- Output of a small gearbox that turns a side brush of a robot vacuum at about 140 rpm.
- All heights from the upper end of the bearing bush, upward positive.
- Bush: sintered bronze, 6 x 10 x 6, z −6 to 0.
- Driving pinion: nylon, module 0.5, 12 teeth, shift +0.3, z 0.3 to 3.9, centre distance 13. The reduction is 40:12. The pinion's own larger wheel overhangs from z 3.9.
- A stop in the gearbox cover limits lift at z 3.7.
- Brush: a socket 4.3 square, z −7.8 to −13.1, with a floor 1.8 thick and a 2.4 hole for a screw from below. Owners replace the brush.
- Torque: 0.025 N m running, 0.1 N m when hair jams it.
- Dust and hair at the lower end. A felt washer glued under the gearbox, 12 x 5.8 x 0.5, z −7.2 to −7.7, guards the bush.
- Quantity: 200,000 a year.

Gear, journal and drive square are one acetal moulding, so nothing has to be pressed or keyed together and the jam torque has no joint to slip in.

The 40-tooth wheel has a shift of −0.3 to suit the pinion. It is 3.2 mm wide and ends 0.4 mm under the overhanging wheel. A jam gives 0.1/0.010 = 10 N at the teeth, or 10/(3.2 × 0.5 × 0.36) ≈ 17 MPa.

A collar of 8.4 mm rides on the bush's end. The journal starts at 5.88 mm and narrows slightly downward, as draft.

The square is 4.2 mm and 5.8 mm long, so it bottoms on the socket's floor. In torsion it sees about 100/(0.208 × 4.1³) = 7 MPa, before allowing for the screw hole. Its corners narrow over the last 1.1 mm to find the socket. A 1.75 mm hole runs right through for the 2.2 mm screw, and cores the thick centre.

The part in build123d (millimetres):

```python
"""Brush shaft. The bush's upper end, the brief's zero, lies at z = 2 here."""

import math
from functools import cache
from build123d import *

LEAN = math.tan(math.radians(0.6))  # draft of hidden walls, ribs and bosses
SMALL_PILOT = 1.75
SHIFT, BACKLASH = 0.3, 0.06  # shift: plus on the pinion, minus on this wheel; backlash: taken off each gear's teeth
SHAFT_BUSH = (6, 10, 6)
BRUSH_ARM_Z = 6.8
BRUSH_STAGE = (0.5, 12, 40)
BRUSH_CASE_Z = 18.7
SQUARE = 4.2  # drive square


def polar(r, angle, x=0, y=0):
    return x + r * math.cos(math.radians(angle)), y + r * math.sin(math.radians(angle))


def block(x0, x1, y0, y1, z0, z1, lean=0):
    """A box, true to its sizes at z0, narrowing by lean toward z1."""
    (x0, x1), (y0, y1), d = sorted((x0, x1)), sorted((y0, y1)), lean * abs(z1 - z0)
    if not lean:
        return Solid.make_box(x1 - x0, y1 - y0, abs(z1 - z0), Plane((x0, y0, min(z0, z1))))
    low, high = [(x0, y0, z0), (x1, y0, z0), (x1, y1, z0), (x0, y1, z0)], [(x0 + d, y0 + d, z1), (x1 - d, y0 + d, z1), (x1 - d, y1 - d, z1), (x0 + d, y1 - d, z1)]
    faces = [Face(Wire.make_polygon(p)) for p in (low, high, *([low[k - 1], low[k], high[k], high[k - 1]] for k in range(4)))]
    return Solid(Shell(faces)).fix()


def cone(at, d, z0, z1, lean=LEAN):
    """A drafted boss or bore, d across at z0, narrowing by lean toward z1."""
    plane, high = Plane((*at, z0), x_dir=(1, 0, 0), z_dir=(0, 0, z1 - z0)), abs(z1 - z0)
    return Solid.make_cone(d / 2, d / 2 - lean * high, high, plane) if lean else Solid.make_cylinder(d / 2, high, plane)


def rod(at, d, z0, z1):
    return cone(at, d, z0, z1, 0)


def pilot(at, d, z0, z1, lead=0.3):
    """The drafted hole of a tapping screw, from its mouth at z0."""
    return ring([(0, z0), (d / 2 + lead, z0), (d / 2, z0 + math.copysign(lead, z1 - z0)), (d / 2 - 0.9 * LEAN * abs(z1 - z0), z1), (0, z1)], at=at)


def section(points):
    """A face in the XY plane through points (u, v), or (u, v, corner radius)."""
    face = Face(Wire.make_polygon([(u, v, 0) for u, v, *_ in points]))
    for u, v, r in (p for p in points if len(p) > 2):
        face = face.fillet_2d(r, [face.vertices().sort_by_distance((u, v, 0))[0]])
    return face


def ring(profile, start=0, end=360, at=(0, 0)):
    """A profile of (radius, z) points revolved about an upright axis."""
    return Location((*at, 0), start) * Solid.revolve(Plane.XZ * section(profile), end - start, Axis.Z)


def teeth(module, count, shift, z0, z1):
    """Involute spur teeth, 20 degrees, with one tooth on +x."""
    pitch, angle = module * count / 2, math.radians(20)
    base, tip, root = pitch * math.cos(angle), pitch + module * (1 + shift), pitch - module * (1.25 - shift)
    involute = lambda a: math.tan(a) - a
    thick = module * (math.pi / 2 + 2 * shift * math.tan(angle)) - BACKLASH
    half = lambda r: math.degrees(thick / (2 * pitch) + involute(angle) - involute(math.acos(min(base / r, 1))))
    foot = base if base - root > 0.2 * module else root
    flank = (foot, foot + 0.4 * (tip - foot), tip)
    edges, step = [], 360 / count
    for k in range(count):
        on = lambda r, off: (*polar(r, k * step + off), z0)
        edges += [Edge.make_line(on(root, -half(foot)), on(foot, -half(foot)))] if foot > root else []
        edges += [Edge.make_three_point_arc(*(on(r, -half(r)) for r in flank)), Edge.make_line(on(tip, -half(tip)), on(tip, half(tip)))]
        edges += [Edge.make_three_point_arc(*(on(r, half(r)) for r in reversed(flank)))]
        edges += [Edge.make_line(on(foot, half(foot)), on(root, half(foot)))] if foot > root else []
        edges += [Edge.make_line(on(root, half(foot)), on(root, step - half(foot)))]
    return Solid.extrude(Face(Wire(edges)), (0, 0, z1 - z0))


def dish(inner, outer, z0, z1):
    """The ring-shaped recess that leaves a gear its web."""
    return ring([(inner, z0), (outer, z0), (outer - 0.3, z1), (inner + 0.3, z1)])


BUSH_TOP = 2  # upper end of the bearing bush


def output_gear(stage, top, journal_end, square_end):
    """A wheel on its own shaft, which ends in the drive square with its lead-in."""
    module, _, count = stage
    with BuildPart() as gear:
        add(teeth(module, count, -SHIFT, BUSH_TOP + 0.3, top))
        add(dish(4.3, module * (count / 2 - 4), top, top - 1), mode=Mode.SUBTRACT)
        add([rod((0, 0), 8.4, BUSH_TOP + 0.05, BUSH_TOP + 0.3), cone((0, 0), SHAFT_BUSH[0] - 0.12, BUSH_TOP + 0.05, journal_end, LEAN * 0.9)])
        corner = SHAFT_BUSH[0] / 2 - 0.2
        add(block(-SQUARE / 2, SQUARE / 2, -SQUARE / 2, SQUARE / 2, journal_end, square_end, LEAN) & ring([(0, journal_end), (corner, journal_end), (corner, square_end + 1.1), (corner - 1, square_end), (0, square_end)]))
        add(pilot((0, 0), SMALL_PILOT, square_end, top, 0.2), mode=Mode.SUBTRACT)
    return gear.part


@cache
def make_brush_shaft():
    return output_gear(BRUSH_STAGE, 5.5, -5.3, BRUSH_ARM_Z + 0.8 - BRUSH_CASE_Z)


result = make_brush_shaft()
```
